- Encloses an air sensor on a circuit board, so that it reads room air from a vent and not the warmer air inside the case. The vent's own membrane keeps water out.
- Datum: where the vent's axis passes the board's end edge. "Down" runs along the axis to the vent, "front" is the way the board moves when fitted, mm.
- Board: a finger 5 wide and 1.2 thick stands 4.1 down from the edge, its middle plane 4.2 to the front. The sensor is on its rear face.
- Case wall: 5.2 down at the axis, sloping 5° towards the board as it runs to the front; 9.4 wide, starting 3.5 behind the axis. Vent hole 3.5 across.
- Room: 6 to the front, 4 behind.
- The board slides in along the wall, with the collar already on it.
- -20 to 60 °C; 30,000 a year.

The collar has to close a gap against a wall that it slides along. A flat rim on a parallel wall would rub all the way; on the 5° slope it meets the wall only near the end. Its 0.3 mm of squeeze builds up over the last 0.3 / tan 5° = 3.4 mm of travel.

It is a cup in pressed silicone, 8.4 x 8.8 mm outside and about 5.4 mm deep, with 1 mm walls that give easily. The rim is cut at the same 5°. The opening of 6.4 x 6.8 mm surrounds the whole vent hole and leaves most of its space behind the finger, where the sensor is.

The 1.2 mm floor has a slot of 4.8 x 1.0 mm. That is 0.2 mm smaller than the finger each way, so the cup grips the board without glue. The mould parts at the floor, away from the rim that seals.

The part in CadQuery (millimetres):

```python
"""Sensor collar. Stands on its floor at z = 0; drawn free.

The origin lies 1.4 to the front of the brief's datum; +Z points down to the vent, +Y to the front.
BOARD_Z, BOARD_END, VENT_Z and VENT_SEAT count from the case's own origin.
"""

from math import radians, tan
import cadquery as cq

BOARD_T = 1.2
BOARD_Z = 20.3
BOARD_END = -35.2
FINGER_W = 5
VENT_Z = 15.5
VENT_SEAT = 41.8
VENT_WALL = 1.4
COLLAR_W, COLLAR_H, COLLAR_R, COLLAR_WALL, COLLAR_FLOOR = 8.4, 8.8, 1.5, 1, 1.2
COLLAR_GRIP = 0.2
COLLAR_SQUEEZE = 0.3
RAMP_ANGLE = 5
COLLAR_Z = BOARD_Z + COLLAR_WALL - COLLAR_H / 2


def ramp_y(z):
    return VENT_WALL - VENT_SEAT + (z - VENT_Z) * tan(radians(RAMP_ANGLE))


depth = BOARD_END - ramp_y(COLLAR_Z) + COLLAR_SQUEEZE

ramp = cq.Plane(origin=(0, 0, depth), xDir=(1, 0, 0), normal=(0, tan(radians(RAMP_ANGLE)), 1))
above_ramp = cq.Workplane(ramp).rect(4 * COLLAR_W, 4 * COLLAR_H).extrude(2 * depth)

cavity = (
    cq.Workplane("XY", origin=(0, 0, COLLAR_FLOOR))
    .rect(COLLAR_W - 2 * COLLAR_WALL, COLLAR_H - 2 * COLLAR_WALL)
    .extrude(depth)
    .edges("|Z")
    .fillet(COLLAR_R - COLLAR_WALL)
)

# slot that grips the finger
slot = cq.Workplane("XY", origin=(0, BOARD_Z - BOARD_T / 2 - COLLAR_Z, 0)).box(
    FINGER_W - COLLAR_GRIP, BOARD_T - COLLAR_GRIP, depth
)

collar = (
    cq.Workplane("XY")
    .rect(COLLAR_W, COLLAR_H)
    .extrude(2 * depth)
    .edges("|Z")
    .fillet(COLLAR_R)
    .cut(above_ramp)
    .cut(cavity)
    .cut(slot)
)

result = collar
```
